- One side of a parcel sorter's belt deck. It joins two rollers and three cross members to the cart. 1,500 a year, indoors.
- Datum: inner face y 0, outward positive; cart seat z 0; mid-length x 0.
- Cross members: M6 at x −223, 0, 223; 3 mm pins at x −210, −13, 210; all z 74. Positions scatter by 1.4 mm.
- Drive shaft: 15 mm, x −320, z 74; its keeper's M4 screws, in clinch nuts pressed into 5.4 mm holes in the plate, at x −288 and −264.
- Idler shaft: 12 mm with flats 9 apart, sliding x 300 to 329, z 74. Its tension bracket has a 5 × 10 tenon at x 271.5, z 74, and takes 365 N along x.
- Cart: M6 at x ±294, from below at y −15.5, sideways at z 17.5 and 33.5.
- Driver: M5 at x −233.5 and −163.5, z 33.5; cable opening 35 × 19 at x −198.5, z 16; earth M4 at x −229.5, z 8.5.
- Strip holder: M4 at x ±290 and ±96.7, z 87, on a face at y 21.
- Parcels slide over both ends. Belt top z 101; next deck from y 34.5.

The plate needs a seat on the cart, a face 21 mm out for the strip holder, and ends without edges. One folded sheet gives all three: 2 mm DC01, laser cut, folded, rolled at the ends and powder coated. Both faces are masked round the earth screw, the shaft clamps and the frame and driver screws: the earth needs bare metal, and no coat may creep under a clamped joint.

- The foot, 25 mm wide, turns inward over the cart's bolts. The top flange turns outward at 96 mm, below the belt, and ends in a lip that carries the strip holder and stiffens the long edge.
- Both ends roll down at 30 mm radius to guards 25.5 mm wide. That leaves about 9 mm to the next deck. The seam between web and guard is welded and dressed.
- The first cross member gets round holes for screw and pin and so locates the plate lengthwise. The others get slots, which take the 1.4 mm scatter.
- The idler's slot is 9.3 mm high, so the shaft's flats slide but can't turn.
- Notches 20 mm wide in the lip give tools room at the frame screws and the tension bracket.

CAD program (CadQuery, mm):

```python
"""Far plate."""

import math
import cadquery as cq

CENTRES = 640  # between the rollers, belt tensioned
DRIVE_X, IDLER_X = -CENTRES / 2, CENTRES / 2
AXIS_Z = 74
SHEET_T, BEND_R = 2, 2
M4_CLEAR, M6_CLEAR = 4.5, 6.6
FOLD_PLAY = 1.4  # round a screw whose place depends on two folds
PLATE_H, FOLD_L = 96, 625
FLANGE_OUT = 21
LIP_Z = 81  # lower edge of the lip
FOOT_W, FOOT_CORNER = 25, 3
GUARD_X, GUARD_R, GUARD_OUT, SKIRT_Z = 313, 30, 25.5, 38
GUARD_Z = PLATE_H - GUARD_R
RELIEF_INNER, RELIEF_OUTER = 16, 4  # degrees of the guard's curve before it widens; bend reliefs
WEB_GAP, WEB_END_Z = 0.4, 90  # root gap between web and guard; the seam is welded and dressed, and drawn open
EDGE_R = 1.5
NOTCH_W, NOTCH_Z = 20, 89
LIP_HOLE_X, LIP_HOLE_Z = [290 * k / 3 for k in (-3, -1, 1, 3)], 87
CART_X, CART_Z = 294, (33.5, 17.5)  # M6 holes for the cart frame
LEVEL_X, LEVEL_PITCH = 198.5, 70  # the pair beside the oval carries the driver
FOOT_HOLE_IN = 15.5
OVAL_W, OVAL_H, OVAL_R, OVAL_Z = 35, 19, 8, 16
EARTH_X, EARTH_Z = -229.5, 8.5  # the far plate's hole takes the earth screw
LUG_X = 269
LUG_T = 5
TENON_H, TENON_PLAY = 10, 0.3
TAKE_UP, RESERVE = 20, 9  # slot behind the lip: back, to lift the belt's rib out; on, for a belt 10 long (ISO 15147) that ages 0.5 %
SLOT_PLAY = 0.3  # round a shaft's end in a cut hole
SHAFT_D = 15
KEEPER_HOLES = (32, 56)
MEMBER_PITCH = 223
MEMBER_X = (-MEMBER_PITCH, 0, MEMBER_PITCH)
FRAME_SCREW_Z = AXIS_Z  # the screws pass under the strip holder
PIN_D = 3
PIN_AT = 13
MEMBER_WAY = (1, -1, -1)  # along X, the way that each channel opens
PIN_X = [x + way * PIN_AT for x, way in zip(MEMBER_X, MEMBER_WAY)]
IDLER_NECK_D = 12
IDLER_FLATS = 9
CLINCH = {3: (6.3, 1.5, 4.2), 4: (7.9, 2, 5.4), 5: (8.7, 2, 6.4), 6: (11, 4, 8.7)}  # body, height, hole


def shaft_hole(x, z, d, across, travel):
    """Cutter through the web for a slot that takes a shaft end with two flats."""
    plane = cq.Workplane("XZ", origin=(x, 0, z))
    flats = plane.rect(2 * d + travel, across).extrude(-SHEET_T)
    return cq.Workplane("XZ", origin=(x, 0, z)).slot2D(travel + d, d).extrude(-SHEET_T).intersect(flats)


neck_in, neck_out = SHEET_T + BEND_R, FLANGE_OUT - SHEET_T - BEND_R

# foot, web, top flange and lip
plate = (
    cq.Workplane("YZ")
    .moveTo(SHEET_T - FOOT_W, 0)
    .lineTo(-BEND_R, 0)
    .tangentArcPoint((SHEET_T, neck_in), relative=False)
    .lineTo(SHEET_T, PLATE_H - neck_in)
    .tangentArcPoint((neck_in, PLATE_H - SHEET_T), relative=False)
    .lineTo(neck_out, PLATE_H - SHEET_T)
    .tangentArcPoint((FLANGE_OUT - SHEET_T, PLATE_H - neck_in), relative=False)
    .lineTo(FLANGE_OUT - SHEET_T, LIP_Z)
    .lineTo(FLANGE_OUT, LIP_Z)
    .lineTo(FLANGE_OUT, PLATE_H - neck_in)
    .tangentArcPoint((neck_out, PLATE_H), relative=False)
    .lineTo(neck_in, PLATE_H)
    .tangentArcPoint((0, PLATE_H - neck_in), relative=False)
    .lineTo(0, neck_in)
    .tangentArcPoint((-BEND_R, SHEET_T), relative=False)
    .lineTo(SHEET_T - FOOT_W, SHEET_T)
    .close()
    .extrude(FOLD_L / 2, both=True)
    .edges("|Z")
    .edges("<Y")
    .fillet(FOOT_CORNER)
)

# notches in the lip, for the frame screws and the spanner at the lug, and holes for a strip holder
notches = (
    cq.Workplane("XZ", origin=(0, FLANGE_OUT - SHEET_T, 0))
    .pushPoints([(x, NOTCH_Z - NOTCH_W / 2) for x in (*MEMBER_X, LUG_X + LUG_T / 2)])
    .rect(NOTCH_W, NOTCH_W)
    .extrude(-SHEET_T)
    .edges("|Y")
    .fillet(1)
)
lip_holes = (
    cq.Workplane("XZ", origin=(0, FLANGE_OUT - SHEET_T, 0))
    .pushPoints([(x, LIP_HOLE_Z) for x in LIP_HOLE_X])
    .circle(M4_CLEAR / 2)
    .extrude(-SHEET_T)
)
plate = (
    plate.cut(notches)
    .cut(lip_holes)
    .edges("|Y")
    .filter(lambda e: abs(e.Center().z - LIP_Z) < 0.1)
    .fillet(EDGE_R)
)

# the web runs on under both guards
web_r = GUARD_R - SHEET_T - WEB_GAP
web_end_x = GUARD_X + math.sqrt(web_r**2 - (WEB_END_Z - GUARD_Z) ** 2)
web = (
    cq.Workplane("XZ")
    .moveTo(0, SKIRT_Z)
    .lineTo(GUARD_X + web_r, SKIRT_Z)
    .lineTo(GUARD_X + web_r, GUARD_Z)
    .tangentArcPoint((web_end_x, WEB_END_Z), relative=False)
    .lineTo(0, WEB_END_Z)
    .mirrorY()
    .extrude(-SHEET_T)
)
plate = (
    plate.union(web)
    .edges("|Y")
    .filter(lambda e: abs(abs(e.Center().x) - FOLD_L / 2) < 0.1 and abs(e.Center().z - SKIRT_Z) < 0.1)
    .fillet(BEND_R)
)

# guards: the top flange is rolled down at both ends, and widens past its reliefs
flange = cq.Workplane("XY", origin=(0, (neck_in + neck_out) / 2, PLATE_H - SHEET_T)).box(
    2 * GUARD_X, neck_out - neck_in, SHEET_T, centered=(True, True, False)
)
guard = (
    cq.Workplane("XY", origin=(GUARD_X + GUARD_R - SHEET_T, 0, SKIRT_Z))
    .box(SHEET_T, GUARD_OUT, GUARD_Z - SKIRT_Z, centered=False)
    .edges("|X")
    .edges("<Z")
    .fillet(EDGE_R)
)
for out0, out1, relief in ((0, neck_in, RELIEF_INNER), (neck_in, neck_out, 0), (neck_out, GUARD_OUT, RELIEF_OUTER)):
    guard = guard.union(
        cq.Workplane("XY", origin=(GUARD_X, 0, GUARD_Z))
        .moveTo(GUARD_R - SHEET_T / 2, (out0 + out1) / 2)
        .rect(SHEET_T, out1 - out0)
        .revolve(90 - relief, (0, 0), (0, -1))
    )
plate = plate.union(flange).union(guard).union(guard.mirror("YZ"))

# openings of the web
openings = (
    cq.Workplane("XZ")
    .pushPoints([(end * CART_X, z) for end in (-1, 1) for z in CART_Z])
    .circle(M6_CLEAR / 2)
    .pushPoints([(end * LEVEL_X + dx, CART_Z[0]) for end in (-1, 1) for dx in (-LEVEL_PITCH / 2, LEVEL_PITCH / 2)])
    .circle(M6_CLEAR / 2)
    .pushPoints([(EARTH_X, EARTH_Z)])
    .circle(M4_CLEAR / 2)
    .pushPoints([(DRIVE_X, AXIS_Z)])
    .circle((SHAFT_D + SLOT_PLAY) / 2)
    .pushPoints([(DRIVE_X + x, AXIS_Z) for x in KEEPER_HOLES])
    .circle(CLINCH[4][2] / 2)
    .pushPoints([(LUG_X + LUG_T / 2, AXIS_Z)])
    .rect(LUG_T + TENON_PLAY, TENON_H + TENON_PLAY)
    .extrude(-SHEET_T)
)
oval = (
    cq.Workplane("XZ", origin=(-LEVEL_X, 0, OVAL_Z))
    .rect(OVAL_W, OVAL_H)
    .extrude(-SHEET_T)
    .edges("|Y")
    .fillet(OVAL_R)
)
idler_slot = shaft_hole(
    IDLER_X + (RESERVE - TAKE_UP) / 2, AXIS_Z, IDLER_NECK_D + SLOT_PLAY, IDLER_FLATS + SLOT_PLAY, TAKE_UP + RESERVE
)
plate = plate.cut(openings).cut(oval).cut(idler_slot)

# the first cross member locates the plate; slots take the scatter of the four folds that lie between it and the last
for places, d in ((MEMBER_X, M6_CLEAR), (PIN_X, PIN_D + SLOT_PLAY)):
    plate = plate.cut(
        cq.Workplane("XZ")
        .pushPoints([(places[0], FRAME_SCREW_Z)])
        .circle(d / 2)
        .pushPoints([(x, FRAME_SCREW_Z) for x in places[1:]])
        .slot2D(2 * FOLD_PLAY + d, d)
        .extrude(-SHEET_T)
    )

foot_holes = (
    cq.Workplane("XY")
    .pushPoints([(end * CART_X, -FOOT_HOLE_IN) for end in (-1, 1)])
    .circle(M6_CLEAR / 2)
    .extrude(SHEET_T)
)

result = plate.cut(foot_holes)
```
